Coolant and swarf must stay away from the sensor, nut and cables at a lathe spindle's rear, and this part encloses them. It seats on a housing face at 0, over a sealed spigot 166.9 mm in diameter and 8 long, with four M6 threads on 180 at 45° from the top. Inside, a sensor with its screws reaches 78 from the axis and back to 23, and a 92 nut ends at 30. A hub turns through the rear opening at 5,000 rpm: 112 in diameter from 32 to 41, then 105. Cables leave rearward, 72 from the axis, through an M20 gland at 340° and M12 glands at 10°, 110° and 270°. The guard must pass a 197 bore and come off for service with its cables connected. 500 a year.

I make it a cup turned from thick S355 tube and blackened, 196 outside to pass the 197 bore. Its 167 bore slips over the spigot and clears the sensor.

The rear wall is 16 thick, because it has two jobs. It holds the gland threads, and it forms a labyrinth round the hub. Bores of 112.6 and 105.6 run 0.3 from the hub's two diameters. Where they meet, a gutter of 120, 6 wide, catches what the hub's larger rim flings off. A 5 mm hole drains it at the bottom, and a second one drains the cup itself.

The glands point straight back, so once they are slackened the guard slides off along its cables. Two extra holes are tapped M6 at the seat end: two of the guard's own screws, turned in there, push it off its sealed spigot.

CAD program (build123d, mm):

```python
"""Rear guard. It seats at z = 0; z points to the rear and x up, so angles run anticlockwise from the top, seen from behind."""

import math
from collections import namedtuple
from build123d import *

Pattern = namedtuple("Pattern", "d count start")
Turned = namedtuple("Turned", "outside inside grooves inner_grooves", defaults=((), ()))
CLEAR = {4: 4.5, 5: 5.5, 6: 6.6, 10: 11}
COUNTERBORE = {6: 11, 10: 18}
REAR_GAP = 0.6
JACK_THREAD_L = 12
DRAIN_D = 5
SPIGOT_D = 167
GUTTER_W = 6
REAR_BODY_D = 196
GUARD_L = 49
GUARD_SCREWS = Pattern(180, 4, 45)
GUARD_JACKS = Pattern(GUARD_SCREWS.d, 2, 80)
GUARD_SINK = 6.5
GUARD_WALL = 16
REAR_GUTTER_D = 120
GUARD_FLOOR, REAR_GUTTER_Z = GUARD_L - GUARD_WALL, GUARD_L - GUARD_WALL / 2  # from the guard's rim
GUARD_DRAINS = [(GUARD_FLOOR - DRAIN_D, SPIGOT_D), (REAR_GUTTER_Z, REAR_GUTTER_D)]  # station, and the diameter that it drains
HEAD_ANGLE = 270
HUB_D = 105
FLINGER_D = 112
GLAND_R = 72
POWER_ANGLE = 340
SENSOR_ANGLE = 110
EARTH_GLAND_ANGLE = 10
POWER_GLAND = 20
SMALL_GLAND = 12


def polar(r, angle):
    return r * math.cos(math.radians(angle)), r * math.sin(math.radians(angle))


GLANDS = {"Power": (POWER_GLAND, polar(GLAND_R, POWER_ANGLE)), "Earth": (SMALL_GLAND, polar(GLAND_R, EARTH_GLAND_ANGLE)),
          "Encoder": (SMALL_GLAND, polar(GLAND_R, HEAD_ANGLE)), "Sensor": (SMALL_GLAND, polar(GLAND_R, SENSOR_ANGLE))}


def corners(piece):
    """A turned piece's outside and inside as (diameter, z), with the chamfers cut."""
    outline = piece.outside + piece.inside[::-1]
    loop = [Vector(d / 2, z) for d, z, *_ in outline]
    sides = [], []
    for k, (_, _, *size) in enumerate(outline):
        ways = [(loop[n % len(loop)] - loop[k]).normalized() for n in (k - 1, k + 1)]
        ends = [loop[k] + way * size[0] for way in ways] if size else [loop[k]]
        sides[k >= len(piece.outside)].extend((round(2 * p.X, 3), round(p.Y, 3)) for p in ends)
    return sides[0], sides[1][::-1]


def section(piece):
    """Half the section of a turned piece, with its grooves."""
    outside, inside = corners(piece)
    with BuildSketch(Plane.XZ) as sketch:
        Polygon(*[(d / 2, z) for d, z in inside[:1] + outside + inside[:0:-1]], align=None)
        for grooves, way in ((piece.grooves, Align.MIN), (piece.inner_grooves, Align.MAX)):
            for d, z, width in grooves:
                with Locations((d / 2, z)):
                    Rectangle(10, width, align=(way, Align.MIN), mode=Mode.SUBTRACT)
    return sketch.sketch.faces()


def around(pattern):
    return PolarLocations(pattern.d / 2, pattern.count, pattern.start)


def radial(d, z, angle):
    """A place on the diameter d, facing outward."""
    return Plane((*polar(d / 2, angle), z), z_dir=(*polar(1, angle), 0))


def counterbored(size, sink):
    Hole(COUNTERBORE[size] / 2, sink)
    Hole(CLEAR[size] / 2)


def jacking(sink, length):
    """Like a screw hole, but tapped M6 at its far end: one of the piece's own screws pushes it off."""
    Hole(COUNTERBORE[6] / 2, sink)
    Hole(CLEAR[6] / 2, length - JACK_THREAD_L)
    Hole(6 / 2)


GUARD = Turned(
    outside=[(REAR_BODY_D, 0, 0.5), (REAR_BODY_D, GUARD_L, 1)],
    inside=[(SPIGOT_D, 0, 1), (SPIGOT_D, GUARD_FLOOR),
            (FLINGER_D + REAR_GAP, GUARD_FLOOR, 0.5), (FLINGER_D + REAR_GAP, REAR_GUTTER_Z),
            (HUB_D + REAR_GAP, REAR_GUTTER_Z), (HUB_D + REAR_GAP, GUARD_L, 0.5)],
    inner_grooves=[(REAR_GUTTER_D, REAR_GUTTER_Z - GUTTER_W / 2, GUTTER_W)])

with BuildPart() as guard:
    revolve(section(GUARD), Axis.Z)
    with Locations((0, 0, GUARD_L)):
        with around(GUARD_SCREWS):
            counterbored(6, GUARD_SINK)
        with around(GUARD_JACKS):
            jacking(GUARD_SINK, GUARD_L)
        for size, xy in GLANDS.values():
            with Locations(xy):
                Hole(size / 2)
    for z, inner_d in GUARD_DRAINS:
        with Locations(radial(REAR_BODY_D, z, 180)):
            Hole(DRAIN_D / 2, (REAR_BODY_D - inner_d) / 2 + 1)

result = guard.part
```
